This part mounts the encoder and carries its bearings, cover and optics. Sizes in mm; z runs rearward from the mounting face, angles start at the cable side (+x).

- Bracket: bore 30 H7, 8 thick; M3 screws on circle 40 at 0/120/240°, reaching 5 in.
- Two 608 bearings (22 outside), z -7 to 0 and 7 to 14. A wave washer, 21.6 outside and 0.9 high, pushes the front one forward.
- Cover: outside 50, edge z 2.6; bore 48.3 to z 8.6, 47.9 from 9.2 to 13.1; M2 screws at z 7, 60/180/300°. O-ring 45x1.5 at z 10.
- Face z 12.5: M2 on circle 41.5 at 105/255/330° and at (-16.2, ±11); pegs 1.96x2 at (-18.7, ±8.25). Behind it: diameter 24.4, to z 14.5.
- Index mark: 30°, radius 20.

Bearing loads: 157 N front, 77 N rear, 90 N forward. Keep it under 80 g. 4,000 yearly.

The weight limit points to aluminium: about 21 cm³ of 6061-T6 weighs 56 g. It is turned from bar, with boss, mounting face and both bearing seats cut in one chucking, so that they run true to each other.

The seats are 22.02 mm, which lets the front ring slide. Between them an 18 mm bore leaves two steps. The rear one, at z = 7, takes the 90 N; the front one, at 0.9, backs the washer. A 24 mm collar carries the rear seat on to z = 14.

The cover centres on a 48.2 mm spigot. The O-ring's groove is 45.4 mm in diameter and 2 mm wide, which squeezes the cord from 1.5 to 1.25 mm.

M3 threads are 6 mm deep, with drill room beyond. The radial M2 holes lie midway between them, so they never meet. The peg holes are drilled 1.8 mm and reamed to 2 mm. The index mark is a drilled spot, 3 mm wide and 0.6 mm deep.

The part in FreeCAD (millimetres):

```python
"""Flange."""

import math
import FreeCAD as App
import Part
from FreeCAD import Vector

BODY_D = 50
EDGE = 0.3  # edge break
LEAD_IN = 0.5  # chamfer on ends that enter a bore
POINT = 118  # drill point angle
M2 = (2, 0.4)
M3 = (3, 0.5)
BEARING_D = 22
BEARING_W = 7
BEARING_SPAN = 14  # centre to centre
WAVE_H = 0.9
SEAL_BORE = 47.9
MOUTH_D, MOUTH_L = 48.3, 6  # wider, so that the screw holes pass the O-ring unsqueezed
COVER_SCREW_Z = 7
COVER_SCREW_ANGLES = (300, 60, 180)
BOSS_D, BOSS_L = 30 - 0.01, 7  # 30 h7, centres the encoder in its bracket
RIM_L = 2.5
MOUNT_CIRCLE = 40  # 3 x M3
MOUNT_ANGLES = (240, 0, 120)
MOUNT_DEPTH = 6
MARK_D, MARK_DEPTH, MARK_ANGLE = 3, 0.6, 30  # zero mark: the index pulse comes when the shaft's flat faces it
SPIGOT_D, SPIGOT_Z = MOUTH_D - 0.1, RIM_L + MOUTH_L  # the cover's seat
DECK_D, DECK_Z = SEAL_BORE - 0.1, 12.5  # the rear face
TURRET_D = 24  # round the rear bearing
SEAT_D, STEP_D = BEARING_D + 0.02, 18  # G7 seats and the step between them
REAR_BEARING_Z = BEARING_SPAN - BOSS_L
TURRET_Z = REAR_BEARING_Z + BEARING_W
SPACER_Z = BEARING_W - BOSS_L
FRONT_STEP_Z, REAR_STEP_Z = SPACER_Z + WAVE_H, REAR_BEARING_Z  # the rear bearing locates, the front one is sprung
SEAL_Z, SEAL_W, SEAL_D = 10, 2, 45.4  # the O-ring's groove, 17% squeeze
DECK_THREAD, RADIAL_THREAD = 6, 5.5  # depths of the M2 threads
POST_CIRCLE, POST_ANGLES = 41.5, (105, 255, 330)  # uneven, so that the board fits one way only
HOLDER_SCREW_SPAN = 22
PEG_X = 2.5
PEG_HOLE, PEG_SPAN, PEG_L, PEG_DRILL = 2, 16.5, 2, (1.8, 3.5)  # reamed H7; the drill's diameter and depth
PEG_DEPTH = PEG_L + 0.8
TRACK_R = 16.2
BEAM_R = TRACK_R
DOWN = Vector(0, 0, -1)


def polar(radius, angle):
    return radius * math.cos(math.radians(angle)), radius * math.sin(math.radians(angle))


def radial(radius, angle, z):
    """A place on a cylinder about the shaft, its z pointing outward."""
    turn = App.Placement(Vector(0, 0, 0), App.Rotation(Vector(0, 0, 1), angle))
    return turn * App.Placement(Vector(radius, 0, z), App.Rotation(Vector(0, 1, 0), 90))


MOUNT_HOLES = [polar(MOUNT_CIRCLE / 2, a) for a in MOUNT_ANGLES]
MARK = polar(MOUNT_CIRCLE / 2, MARK_ANGLE)
POSTS = [polar(POST_CIRCLE / 2, a) for a in POST_ANGLES]
HOLDER_SCREWS = [(-BEAM_R, side * HOLDER_SCREW_SPAN / 2) for side in (1, -1)]
PEGS = [(-BEAM_R - PEG_X, side * PEG_SPAN / 2) for side in (1, -1)]


def half_section(*corners):
    """The outline of a round piece, from (diameter, z) corners."""
    points = [Vector(d / 2, 0, z) for d, z in corners]
    return Part.Face(Part.makePolygon(points + points[:1]))


def revolved(face):
    return face.revolve(Vector(0, 0, 0), Vector(0, 0, 1), 360)


def circles(shape, *corners):
    """The circular edges at these (diameter, z) corners."""
    return [e for e in shape.Edges if isinstance(e.Curve, Part.Circle)
            and any(math.dist((2 * e.Curve.Radius, e.Curve.Center.z), corner) < 0.001 for corner in corners)]


def point_length(d):
    return round(d / 2 / math.tan(math.radians(POINT / 2)), 2)


def tap_drill(thread, depth):
    """Diameter and full-diameter depth of the drill under a blind thread."""
    d, pitch = thread
    return d - pitch, depth + 3 * pitch


def drilled(d, depth):
    return revolved(half_section((0, 0), (d, 0), (d, -depth), (0, -depth - point_length(d))))


def widened(hole, d, depth):
    return hole.fuse(Part.makeCylinder(d / 2, depth, Vector(0, 0, 0), DOWN)).removeSplitter()


def tapped(thread, depth):
    return widened(drilled(*tap_drill(thread, depth)), thread[0], depth)


mount_hole, mark = tapped(M3, MOUNT_DEPTH), drilled(MARK_D, MARK_DEPTH)
peg_hole = widened(drilled(*PEG_DRILL), PEG_HOLE, PEG_DEPTH)
deck_hole, radial_hole = tapped(M2, DECK_THREAD), tapped(M2, RADIAL_THREAD)

flange = revolved(half_section(
    (SEAT_D, -BOSS_L), (BOSS_D, -BOSS_L), (BOSS_D, 0), (BODY_D, 0), (BODY_D, RIM_L),
    (SPIGOT_D, RIM_L), (SPIGOT_D, SPIGOT_Z), (DECK_D, SPIGOT_Z),
    (DECK_D, SEAL_Z - SEAL_W / 2), (SEAL_D, SEAL_Z - SEAL_W / 2),
    (SEAL_D, SEAL_Z + SEAL_W / 2), (DECK_D, SEAL_Z + SEAL_W / 2), (DECK_D, DECK_Z),
    (TURRET_D, DECK_Z), (TURRET_D, TURRET_Z), (SEAT_D, TURRET_Z),
    (SEAT_D, REAR_STEP_Z), (STEP_D, REAR_STEP_Z), (STEP_D, FRONT_STEP_Z), (SEAT_D, FRONT_STEP_Z)))
flange = flange.makeChamfer(
    EDGE, circles(flange, (SEAT_D, -BOSS_L), (BOSS_D, -BOSS_L), (BODY_D, 0), (SEAT_D, TURRET_Z)))
flange = flange.makeChamfer(LEAD_IN, circles(flange, (DECK_D, DECK_Z)))

# the holes in the front face point up
upward = [(mount_hole, place) for place in MOUNT_HOLES] + [(mark, MARK)]
holes = [hole.rotated(Vector(0, 0, 0), Vector(1, 0, 0), 180).translated(Vector(x, y, 0))
         for hole, (x, y) in upward]
holes += [deck_hole.translated(Vector(x, y, DECK_Z)) for x, y in POSTS + HOLDER_SCREWS]
holes += [peg_hole.translated(Vector(x, y, DECK_Z)) for x, y in PEGS]
holes += [radial_hole.transformed(radial(SPIGOT_D / 2, a, COVER_SCREW_Z).toMatrix()) for a in COVER_SCREW_ANGLES]

result = flange.cut(holes)
Part.show(result)
```
